Cable loops roll round the base of our robot, and hands and swarf must be kept away from them. Design the largest of three removable guards that form a drum there.

Heights are from the top of the base's foot; angles are about the vertical axis, from the front. Your guard runs from a seam at −13° to one at 165°. Behind the seams are supports whose outer faces lie at a radius of 203.1 mm. The one at −13° is a post screwed to the foot; the one at 165° is a loose strip that only joins your guard to the next. A like post at 95° backs your guard without screws. M5 threads wait at −9° (heights 70 and 240) and at 161° (256 and 326).

A connector housing, 170 mm wide and centred on 180°, stands through the drum up to height 231. The turning column overhangs everything at height 353, to a radius of 255 mm, so the guard must come off sideways.

No load but knocks and leaning. Coolant mist. 1,500 a year.

The guard is a thin curved wall, so I cut it flat by laser from 1.9 mm DC01, roll it and powder coat it. Steel of that thickness takes knocks, and its bare radius of 203.1 mm inside lies flat on the supports.

It spans 177.7°, just under half a turn, so it draws off sideways without being spread. Each edge stops 0.15° short of its seam, which leaves about 1 mm between neighbours.

It is 349 mm high and so ends 4 mm under the turning column. The drum is therefore a guard and not a seal.

At the rear the lower corner is cut away from 154.8° on, up to height 234. That clears the connector housing by about 2 mm at the side and 3 mm above. What is left over the housing is a tongue, and the two upper screws hold it to the strip, and so to the next guard. With that guard off, this end is free.

Four 6 mm holes take the M5 screws with room for the rolling's errors.

The model, in build123d:

```python
"""Drum cover."""

import math
from collections import namedtuple
from build123d import *

PITCH = {3: 0.5, 4: 0.7, 5: 0.8, 6: 1, 8: 1.25, 10: 1.5, 12: 1.75, 14: 1.5, 16: 2, 20: 2.5}  # M14 is a fine thread
TAP_DRILL = {3: 2.5, 4: 3.3, 5: 4.2, 6: 5, 8: 6.8, 10: 8.5, 12: 10.2, 14: 12.5, 16: 14, 20: 17.5}
LEAD_IN = 0.5  # chamfer at the mouth of a seat and on the end of a spigot
Z = Vector(0, 0, 1)
Holes = namedtuple("Holes", "name on spots d depth kind")


def polar(r, degrees):
    return r * math.cos(math.radians(degrees)), r * math.sin(math.radians(degrees))


def grid(xs, ys):
    return [(x, y) for x in xs for y in ys]


def shifted(on, x=0, y=0, z=0):
    return Plane(on.from_local_coords((x, y, z)), on.x_dir, on.z_dir)


def outline(corners, radius=0):
    face = Face(Wire.make_polygon(corners))
    return face.fillet_2d(radius, face.vertices()) if radius else face


def hole_profile(h):
    r, point = h.d / 2, 1 / math.tan(math.radians(59))
    if h.kind == "tap":
        core, deep = TAP_DRILL[h.d] / 2, h.depth + 2 * PITCH[h.d]
        return [(0, 0), (r, 0), (r, -h.depth), (core, -h.depth), (core, -deep), (0, -deep - core * point)]
    if h.kind == "seat":
        return [(0, 0), (r + LEAD_IN, 0), (r, -LEAD_IN), (r, -h.depth), (0, -h.depth)]
    if h.kind == "ream":
        return [(0, 0), (r, 0), (r, -h.depth), (r - 0.1, -h.depth), (r - 0.1, -h.depth - 1), (0, -h.depth - 1 - (r - 0.1) * point)]
    return [(0, 0), (r, 0), (r, -h.depth), (0, -h.depth - r * point * (h.kind in ("drill", "pin")))]


def drill(*patterns):
    for h in patterns:
        tool = Solid.revolve(outline([(r, 0, z) for r, z in hole_profile(h)]), 360, Axis.Z)
        add([shifted(h.on, x, y).location * tool for x, y in h.spots], mode=Mode.SUBTRACT, clean=False)


FOOT_HIGH = 45
DRUM_R, DRUM_TOP, DRUM_SHEET = 205, 394, 1.9
POST_ANGLES = (-13, -100, 95)
POST_SCREW_TURN = 4
POST_SCREW_HEIGHTS = (70, 240)


def radial(r, degrees, z=0):
    return Plane((*polar(r, degrees), z), x_dir=Z, z_dir=(*polar(1, degrees), 0))


DRUM_SEAM = 0.15  # degrees from a post's middle to a cover's edge
STRIP_ANGLE = 165
STRIP_SCREW_HEIGHTS = (256, 326)
DRUM_SPAN = (POST_ANGLES[0], STRIP_ANGLE)
DRUM_NOTCH, DRUM_NOTCH_HIGH = 25.2, 234  # round the connector housing: degrees to each side, height


def cover_screws(span):
    """The angle and the heights of the screws along each edge."""
    return [(edge + s * POST_SCREW_TURN, STRIP_SCREW_HEIGHTS if edge == STRIP_ANGLE else POST_SCREW_HEIGHTS) for edge, s in zip(span, (1, -1))]


span = DRUM_SPAN

def sheet(start, end, high, grow, mode):
    strip = outline([(*polar(r, start), z) for r, z in ((DRUM_R - DRUM_SHEET - grow, 0), (DRUM_R + grow, 0), (DRUM_R + grow, high), (DRUM_R - DRUM_SHEET - grow, high))])
    revolve(strip, Axis.Z, end - start, mode=mode)

with BuildPart() as cover:
    sheet(span[0] + DRUM_SEAM, span[1] - DRUM_SEAM, DRUM_TOP - FOOT_HIGH, 0, Mode.ADD)
    if STRIP_ANGLE in span:
        sheet(180 - DRUM_NOTCH, 180 + DRUM_NOTCH, DRUM_NOTCH_HIGH, 1, Mode.SUBTRACT)
    drill(*[Holes("screws", radial(DRUM_R + 1, a), grid(heights, (0,)), 6, 5, "flat") for a, heights in cover_screws(span)])

result = cover.part
```
